This part carries the motors, electronics and battery of a toy drone and hangs them in its ball cage, whose plastic shrinks differently. From the ball's centre, z up and y forward, the 8x20 mm motors, wired from below, stand at (±30.5, ±30.5) with tops at z 2.5; five 2.8 mm spigots cross 3 mm gaps centred on z -10.6 at 70.6 mm radius, one straight aft; a 34.2x61 mm cover centred on y 1.3, with an 11.4 mm cap over each motor, snaps on at z -9 by seven loops, one on each cap and three on its sides and tail; a 29x45 mm board sits at z -12.6 on screws at x ±12.3, y -20 and 4.2, and the 8.2x4.4 mm battery header under it, at (-5.3, -17.3), reaches down into the belly to z -17.3; a 26x51 mm battery slides in from the nose until its front is at y 31, its top at z -17.5, on four hooks with outer faces at x ±10.2. Each motor lifts 0.28 N, the 65 g toy hits walls at 1 m/s, the battery locks by hand, and 100,000 are needed yearly.

Four motors and five spigots don't line up, so a ring of 2.6 x 3.1 mm through the motor axes carries load between them, and five 2.9 mm struts run out from it. It's all one injection moulding in PA6, which lets thin struts and a sprung latch bend without cracking.

Each strut ends in a slot of 3.4 x 2.9 mm. It floats 0.3 mm either way along the strut, enough for a 0.3 % shrinkage mismatch (0.2 mm at 70.6 mm), while the five slots together keep the frame centred. The eye round each slot is 2.9 mm thick, like the struts, which leaves it 0.1 mm of play in its 3 mm gap. An eye of the full 3 mm has none, so one moulded slightly thick is pinched and can't float.

Crush ribs on a 7.8 mm circle grip each can above ledges, which leave 3 mm beneath for its leads. The tray has 0.8 mm walls, with two slots in its belly for the battery's hooks. The latch is a tongue 1.6 mm thick and 17 mm long to its catch. Lifting it 1.5 mm strains the root by 3 × 1.6 × 1.5 / (2 × 17²) = 1.2 %. It needs the mould's only side core.

The part in CadQuery (millimetres):

```python
"""Frame."""

import math
import cadquery as cq

FOLD = 5  # spigots of the cage, and so struts
HIGH_LUG_AT = 90  # bearing of the nose, midway between two spigots
LOW_LUG_AT = HIGH_LUG_AT + 180 / FOLD
LUG_AT_R = 70.6
SPIGOT_D = 2.8
SPIGOT_PLAY = 0.1
PILOT_D = 1.1
MOTOR_PITCH = 61
MOTOR_AT_R = MOTOR_PITCH / math.sqrt(2)
MOTOR_D, MOTOR_L = 8, 20
MOTOR_TOP = 2.5
MOTOR_SEAT = MOTOR_TOP - MOTOR_L
DRAFT = 1
SHUT_DRAFT = 3  # of the faces round an opening, where one half of the mould shuts on the other
BODY_W, BODY_L, BODY_CORNER = 34.2, 61, 3.5
BODY_Y = 1.3
NOSE_Y = BODY_Y + BODY_L / 2
SPLIT_Z = -9  # canopy on frame
BELLY_Z = -17.4
CANOPY_WALL = 1
FRAME_WALL = 0.8
FLOOR_Z = BELLY_Z + FRAME_WALL
BELLY_EDGE = 1
TAB_W, TAB_T, TAB_UP = 1, 0.7, 1.3  # tabs that locate the canopy
TAB_SIDE_Y, TAB_END_X = (-25, -7, 8, 25), (-5, 5)
KEY_T, KEY_L, KEY_UP = 1.1, 4, 4.5  # two ribs locate the canopy's nose; turned round, its shorter tail lands on them before a loop can catch
POD_BOTTOM = -21.3
CUP_D = 10.9
CUP_DRAFT = 1
CUP_BORE = MOTOR_D + 0.1
GRIP_D, GRIP_W, GRIP_L, GRIP_LEAD = MOTOR_D - 0.2, 0.5, 4, 2.5  # a crush rib over each ledge grips the can
CUP_SLOT_W, CUP_SLOT_TOP = 2.8, -14
CUP_GROOVE_W = 3.6  # behind each slot
LEDGE_AT, LEDGE_W, LEDGE_IN = (-152, -60, 60, 152), 0.7, 0.9
CAP_D = 11.4
ARM_W = 4.4
ARM_BOTTOM = -13.3
ARM_L = MOTOR_AT_R - BODY_W / math.sqrt(2) + ARM_W  # from the motor into the body
DUCT_L = 7.7  # from the motor's axis
DUCT_EDGE = 0.7
STRUT_Z = -10.6
BRACE_W, BRACE_H, BRACE_EDGE = 2.6, 3.1, 0.6
STRUT_D = 2.88  # just under the eye's thickness, so that the strut ends within the eye's flank
STRUT_ROOT = [(0.4, 5.4), (1.6, 3.7), (2.2, 3.1), (3, STRUT_D)]  # from the middle of the ring, width
EYE_W, EYE_L, EYE_H, EYE_CORNER = 4.3, 4.7, 2.9, 1.2  # 0.1 thinner than the cage's gap, so that the eye isn't pinched
EYE_FLOAT = 0.3  # each eye is slotted along its strut by this much both ways: cage and frame shrink apart, and the five slots still centre the frame
BODY_LOOP = (7.2, 4.2, 1.5)
POD_LOOP = (5.8, 3.4, 1.2)
LOOP_CATCH = 2.7
LOOP_STAND = 0.05
BARB_OUT = 0.35
LATCH_PLAY = 0.15  # between each barb and the bar of its loop
PACK_L = 51
PACK_Y, PACK_Z = -20, BELLY_Z - 0.1
PACK_PLAY = 0.2
HOOK_Y, HOOK_L = (13.3, 42), 5
HOOK_IN, HOOK_OUT = 7.2, 10.2
HOOK_STEM = {-1: 9.3, 1: 8.3}  # inner face, by side: turned round, the battery butts with a thick stem on the end of the wider rail
HOOK_GAP, HOOK_T = FRAME_WALL + 0.2, 1
PORT_Y = 3.1
BLOCK_X = -5.3
CONTACT_PITCH = 2.5
RAIL_PLAY = 0.3  # beside a stem; the hooks are guided by their outer faces
MOUTH_FLARE, MOUTH_L = 1.5, 3.8  # each mouth is so much wider at both sides, and centres the hooks before they reach the rails
MOUTH_TOP = PACK_Z + HOOK_GAP + HOOK_T + 2 * PACK_PLAY
RAIL_FRONT = NOSE_Y - MOUTH_L - 0.5
RAIL_LEAD = (2.5, 0.4)  # length and height of the ramp on each rail
RAIL_RIB_X, RAIL_RIB_T, RAIL_RIB_H, RAIL_RIB_AFT = 5, 0.9, 3.6, -14
BELLY_VENT, BELLY_VENT_Y = (5, 5), (-7, 7.5)  # over the battery's vents
LATCH_W, LATCH_L, LATCH_T, LATCH_SLOT = 6.6, 17, 1.6, 1  # a tongue of the belly, from its root to the catch
CATCH_Y, CATCH_H, CATCH_LAND = PACK_Y + PACK_L + 0.1, 1.5, 1.2  # the square catch drops in front of the battery
LATCH_ROOT = CATCH_Y - LATCH_L
LATCH_TAB_L, LATCH_TIP_T = 8, 0.6  # its ramp stands out under the nose, where a finger presses it up
LATCH_ROOM = 2.1  # over the tongue; the nose wall then stops it
BOARD_Z = -12.6
BOARD_SCREWS = [(x, y) for x in (-12.3, 12.3) for y in (-20, 4.2)]
BOSS_D = 3.2
CONTACTS = [(BLOCK_X + k * CONTACT_PITCH, PACK_Y + PORT_Y - 0.4) for k in (-1, 0, 1)]
HEADER_W = 8.2
HEADER_L = 4.4
HEADER_PLAY, HEADER_LEAD = 0.15, 0.3


def tan(degrees):
    return math.tan(math.radians(degrees))


def rounded(w, l, corner):
    """A sketch of a rectangle, with round corners if corner isn't 0."""
    outline = cq.Sketch().rect(w, l)
    return outline.vertices().fillet(corner) if corner else outline


def block(w, l, z0, z1, at=(0, 0), corner=0, draft=DRAFT):
    """A box that is w x l at z0 and narrows toward z1."""
    lean = abs(z1 - z0) * tan(draft)
    start = rounded(w, l, corner).moved(cq.Location((*at, z0)))
    end = rounded(w - 2 * lean, l - 2 * lean, corner - lean if corner else 0).moved(cq.Location((*at, z1)))
    return cq.Workplane("XY").placeSketch(start, end).loft()


def post(d, z0, z1, at=(0, 0), draft=DRAFT):
    """A round post that is d across at z0 and narrows toward z1."""
    end = d / 2 - abs(z1 - z0) * tan(draft)
    return turned((0, z0), (d / 2, z0), (end, z1), (0, z1)).translate((*at, 0))


def turned(*profile):
    """A solid of revolution about z from its (radius, height) corners."""
    return cq.Workplane("XZ").polyline(profile).close().revolve(360, (0, 0, 0), (0, 1, 0))


def prism(profile, width):
    """An (x, z) profile, extruded along y about its middle."""
    return cq.Workplane("XZ").polyline(profile).close().extrude(width / 2, both=True)


def lengthwise(profile, width, x=0):
    """A (y, z) profile, extruded along x about its middle."""
    return cq.Workplane("YZ", origin=(x, 0, 0)).polyline(profile).close().extrude(width / 2, both=True)


def turn(bearing, at=(0, 0)):
    """A place at this point, turned about z."""
    return cq.Location((*at, 0), (0, 0, 1), bearing)


def placed(tool, places):
    """A copy of the tool at each place."""
    return cq.Workplane("XY").newObject([tool.val().moved(place) for place in places])


def pods():
    """The four motor axes, +x pointing outward."""
    return [turn(bearing) * cq.Location((MOTOR_AT_R, 0, 0)) for bearing in (45, 135, 225, 315)]


def loop_places():
    """Each snap loop: where its inner face meets the split, +x pointing outward, and its sizes."""
    body = [((BODY_W / 2, 0), 0), ((-BODY_W / 2, 0), 180), ((0, BODY_Y - BODY_L / 2), 270)]
    out = cq.Location((LOOP_STAND, 0, SPLIT_Z))
    return [(turn(way, at) * out, BODY_LOOP) for at, way in body] + [(pod * cq.Location((CAP_D / 2, 0, 0)) * out, POD_LOOP) for pod in pods()]


def barb(sizes):
    catch, root = LATCH_PLAY - LOOP_CATCH, -0.8
    return prism([(root, 0), (root, catch), (BARB_OUT, catch), (BARB_OUT, STRUT_Z - SPLIT_Z), (-0.3, 0)], sizes[1] - 0.4)


def tray(inset=0):
    """The body's outline, from the split to the belly."""
    body = block(BODY_W - 2 * inset, BODY_L - 2 * inset, SPLIT_Z, BELLY_Z + inset, at=(0, BODY_Y), corner=BODY_CORNER - inset)
    return body.faces("<Z").edges().fillet(BELLY_EDGE - inset * 0.75)


def radial_slot(w, start, end):
    """A round-ended slot through a pod's wall on +x; it widens from its round end to its open end."""
    way = math.copysign(1, end - start)
    centre, wide = start + way * w / 2, w / 2 + abs(end - start) * tan(DRAFT)
    return (
        cq.Workplane("YZ", origin=(MOTOR_D / 4, 0, 0))
        .moveTo(-w / 2, centre)
        .threePointArc((0, start), (w / 2, centre))
        .lineTo(wide, end)
        .lineTo(-wide, end)
        .close()
        .extrude(CAP_D / 2 - MOTOR_D / 4 + 0.03)
    )


def slot_groove():
    """A groove in the bore behind a cup's slot, on +x. It deepens from the floor to the split, so that the slot's edges lean"""
    r, floor, wide = CUP_BORE / 2, POD_BOTTOM + FRAME_WALL, CUP_GROOVE_W / 2
    narrow = wide - (SPLIT_Z - floor) * tan(0.6)
    sector = lengthwise([(-narrow, floor), (narrow, floor), (wide, SPLIT_Z), (-wide, SPLIT_Z)], r, x=r)
    return post(CUP_BORE, floor, SPLIT_Z, draft=-SHUT_DRAFT).intersect(sector)


def cup_bore():
    """Straight where the ribs grip, with draft above and below."""
    r, land, mouth, lean = CUP_BORE / 2, MOTOR_SEAT + GRIP_L, SPLIT_Z - 0.6, tan(0.6)
    return turned((0, POD_BOTTOM), (r - (MOTOR_SEAT - POD_BOTTOM) * lean, POD_BOTTOM), (r, MOTOR_SEAT), (r, land), (r + (mouth - land) * lean, mouth), (r + 0.3, SPLIT_Z), (0, SPLIT_Z))


def motor_seat():
    """A ledge that the can stands on, and the rib above it, on +x."""
    r, back, land = GRIP_D / 2, CUP_BORE / 2 + 0.3, MOTOR_SEAT + GRIP_L
    ledge = block(2 * LEDGE_IN, LEDGE_W, POD_BOTTOM + FRAME_WALL, MOTOR_SEAT, at=(CUP_BORE / 2, 0))
    return ledge.union(prism([(r, MOTOR_SEAT), (back, MOTOR_SEAT), (back, land + GRIP_LEAD), (r, land)], GRIP_W))


def pod_room():
    """The motor's bore with a groove behind each slot, the duct in which its leads rise, and their channel along the arm."""
    way = ARM_W - 2 * FRAME_WALL
    floor = cq.Workplane("XY", origin=(0, 0, POD_BOTTOM)).circle(CUP_BORE).extrude(FRAME_WALL)
    return (
        cup_bore()
        .cut(floor)
        .union(placed(slot_groove(), [turn(bearing) for bearing in (0, 120, 240)]))
        .union(block(DUCT_L - FRAME_WALL, way, SPLIT_Z, POD_BOTTOM + FRAME_WALL, at=((FRAME_WALL - DUCT_L) / 2, 0)))
        .union(block(ARM_L, way, SPLIT_Z, ARM_BOTTOM + FRAME_WALL, at=(-ARM_L / 2, 0)))
    )


def cup():
    arm = block(ARM_L, ARM_W, SPLIT_Z, ARM_BOTTOM, at=(-ARM_L / 2, 0)).faces("<Z").edges("|X").fillet(0.5)
    duct = block(DUCT_L, ARM_W, SPLIT_Z, POD_BOTTOM, at=(-DUCT_L / 2, 0), corner=1.1).faces("<Z").edges().fillet(DUCT_EDGE)
    slot = radial_slot(CUP_SLOT_W, CUP_SLOT_TOP, POD_BOTTOM - 1).cut(cup_bore())
    return (
        post(CUP_D, SPLIT_Z, POD_BOTTOM, draft=CUP_DRAFT)
        .faces("<Z").edges().fillet(0.5)
        .union(duct)
        .union(arm)
        .cut(placed(slot, [turn(bearing) for bearing in (0, 120, 240)]))
    )


def strut_section(along, w):
    return cq.Workplane("YZ", origin=(MOTOR_AT_R + along, 0, STRUT_Z)).ellipse(w / 2, STRUT_D / 2)


def strut():
    """A strut at bearing 0, flared at the ring, with the slotted eye that the cage's spigot passes through."""
    lead = 0.2
    root = cq.Solid.makeLoft([strut_section(along, w).val() for along, w in STRUT_ROOT], True)
    middle = cq.Workplane("XY", origin=(LUG_AT_R, 0, STRUT_Z))
    eye = middle.box(EYE_L, EYE_W, EYE_H).edges("|Z").fillet(EYE_CORNER)
    slot = middle.slot2D(SPIGOT_D + 2 * EYE_FLOAT, SPIGOT_D + SPIGOT_PLAY).extrude(EYE_H / 2, both=True)
    rod = (
        cq.Workplane(obj=root)
        .union(strut_section(*STRUT_ROOT[-1]).extrude(LUG_AT_R - MOTOR_AT_R - STRUT_ROOT[-1][0]))
        .union(eye)
        .cut(slot)
    )
    return rod.newObject(rod.faces(">Z").val().innerWires()).edges().chamfer(lead)


def rail_slot(side):
    """The battery's hooks come in through a flared mouth in the nose and run aft in this slot, up to its end"""
    rail, tip, out = HOOK_STEM[side] - RAIL_PLAY, HOOK_IN - MOUTH_FLARE, HOOK_OUT + PACK_PLAY
    end = PACK_Y + HOOK_Y[0] - HOOK_L / 2
    outline = [(rail, end), (out, end), (out, NOSE_Y - MOUTH_L), (out + MOUTH_FLARE, NOSE_Y), (tip, NOSE_Y), (tip, RAIL_FRONT), (rail, RAIL_FRONT)]
    return cq.Workplane("XY", origin=(0, 0, BELLY_Z)).polyline([(side * x, y) for x, y in outline]).close().extrude(MOUTH_TOP - BELLY_Z)


def rail_ramp(side):
    """Lifts the lip of a hook that comes in low"""
    (run, rise), inner, outer = RAIL_LEAD, HOOK_IN - MOUTH_FLARE, HOOK_OUT
    return lengthwise([(RAIL_FRONT - run, FLOOR_Z), (RAIL_FRONT, FLOOR_Z - rise), (RAIL_FRONT, FLOOR_Z)], outer - inner, side * (outer + inner) / 2)


def latch_room():
    """The slots beside the latch, and its notch in the nose wall."""
    return block(LATCH_W + 2 * LATCH_SLOT, NOSE_Y + 1 - LATCH_ROOT, BELLY_Z, BELLY_Z + LATCH_T + LATCH_ROOM, at=(0, (NOSE_Y + 1 + LATCH_ROOT) / 2), corner=0.4, draft=0)


def latch_top(y):
    """From the nose wall on, the latch has draft for a side core."""
    return BELLY_Z + LATCH_T - (y - NOSE_Y + 1.5) * tan(DRAFT)


def latch():
    """A tongue with a square catch for the battery's front face; its ramp is also the release tab"""
    tip, low, top = CATCH_Y + LATCH_TAB_L, BELLY_Z - CATCH_H, BELLY_Z + LATCH_T
    return lengthwise([(LATCH_ROOT, BELLY_Z), (CATCH_Y, BELLY_Z), (CATCH_Y, low), (CATCH_Y + CATCH_LAND, low), (tip, latch_top(tip) - LATCH_TIP_T),
                       (tip, latch_top(tip)), (NOSE_Y - 1.5, top), (LATCH_ROOT, top)], LATCH_W)


def header_window():
    """Holds the blade header's housing, and so takes the push of the battery off its solder joints"""
    w, l = HEADER_W + 2 * HEADER_PLAY, HEADER_L + 2 * HEADER_PLAY
    hole = block(w, l, BELLY_Z, FLOOR_Z, at=CONTACTS[1], draft=0)
    return hole.union(block(w, l, FLOOR_Z - HEADER_LEAD, FLOOR_Z, at=CONTACTS[1], draft=-45))


tabs = [(s * (BODY_W / 2 - CANOPY_WALL - 0.1), y, 90 - 90 * s) for s in (-1, 1) for y in TAB_SIDE_Y] + [(x, BODY_Y - BODY_L / 2 + CANOPY_WALL + 0.1, -90) for x in TAB_END_X]
tab = prism([(0.5, SPLIT_Z - 3.5), (0.5, SPLIT_Z), (0, SPLIT_Z), (-0.05, SPLIT_Z + TAB_UP - 0.4), (-0.3, SPLIT_Z + TAB_UP), (-TAB_T, SPLIT_Z + TAB_UP), (-TAB_T - 0.15, FLOOR_Z - 0.1), (0.1, FLOOR_Z - 0.1)], TAB_W)
key_front, lintel = NOSE_Y - CANOPY_WALL - 0.15, BELLY_Z + LATCH_T + LATCH_ROOM
rib_aft, rib_front = RAIL_RIB_AFT, NOSE_Y - FRAME_WALL + 0.1

brace = rounded(BRACE_W, BRACE_H, BRACE_EDGE).moved(cq.Location((MOTOR_AT_R, STRUT_Z, 0)))
frame = (
    cq.Workplane("XZ")
    .placeSketch(brace)
    .revolve(360, (0, 0, 0), (0, 1, 0))
    .union(placed(strut(), [turn(LOW_LUG_AT + k * 360 / FOLD) for k in range(FOLD)]))
    .union(tray())
    .union(placed(cup(), pods()))
)
for place, sizes in loop_places():
    frame = frame.union(placed(barb(sizes), [place]))
frame = (
    frame.cut(tray(FRAME_WALL))
    .cut(placed(pod_room(), pods()))
    .union(placed(motor_seat(), [pod * turn(bearing) for pod in pods() for bearing in LEDGE_AT]))
    .union(placed(tab, [turn(way, (x, y)) for x, y, way in tabs]))
)
for at in BOARD_SCREWS:
    pilot = turned((0, FLOOR_Z), (PILOT_D / 2, FLOOR_Z), (PILOT_D / 2, BOARD_Z - 0.3), (PILOT_D / 2 + 0.25, BOARD_Z), (0, BOARD_Z))
    frame = frame.union(post(BOSS_D + 0.15, FLOOR_Z, BOARD_Z, at)).cut(pilot.translate((*at, 0)))
for side in (-1, 1):
    frame = (
        frame.union(block(RAIL_RIB_T, rib_front - rib_aft, FLOOR_Z - 0.1, FLOOR_Z + RAIL_RIB_H, at=(side * RAIL_RIB_X, (rib_front + rib_aft) / 2)))
        .union(block(KEY_T, KEY_L, FLOOR_Z - 0.1, SPLIT_Z + KEY_UP, at=(side * RAIL_RIB_X, key_front - KEY_L / 2), draft=0.6))
        .union(block(RAIL_RIB_T, 2, FLOOR_Z + RAIL_RIB_H - 0.5, SPLIT_Z, at=(side * RAIL_RIB_X, rib_front - 0.8)))
        .cut(rail_slot(side))
        .cut(rail_ramp(side))
    )
frame = (
    frame.union(block(2 * RAIL_RIB_X, LATCH_ROOT - rib_aft, FLOOR_Z - 0.1, BELLY_Z + LATCH_T, at=(0, (LATCH_ROOT + rib_aft) / 2), draft=0))
    .cut(latch_room())
    .union(latch())
    .union(lengthwise([(NOSE_Y - 0.5, lintel), (NOSE_Y + 0.1, lintel), (NOSE_Y, SPLIT_Z), (NOSE_Y - 0.5, SPLIT_Z)], LATCH_W + 2 * LATCH_SLOT))  # stops the latch
    .cut(header_window())
)
for y in BELLY_VENT_Y:
    frame = frame.cut(block(*BELLY_VENT, BELLY_Z, BELLY_Z + LATCH_T, at=(0, y), corner=1.5, draft=0))

result = frame
```
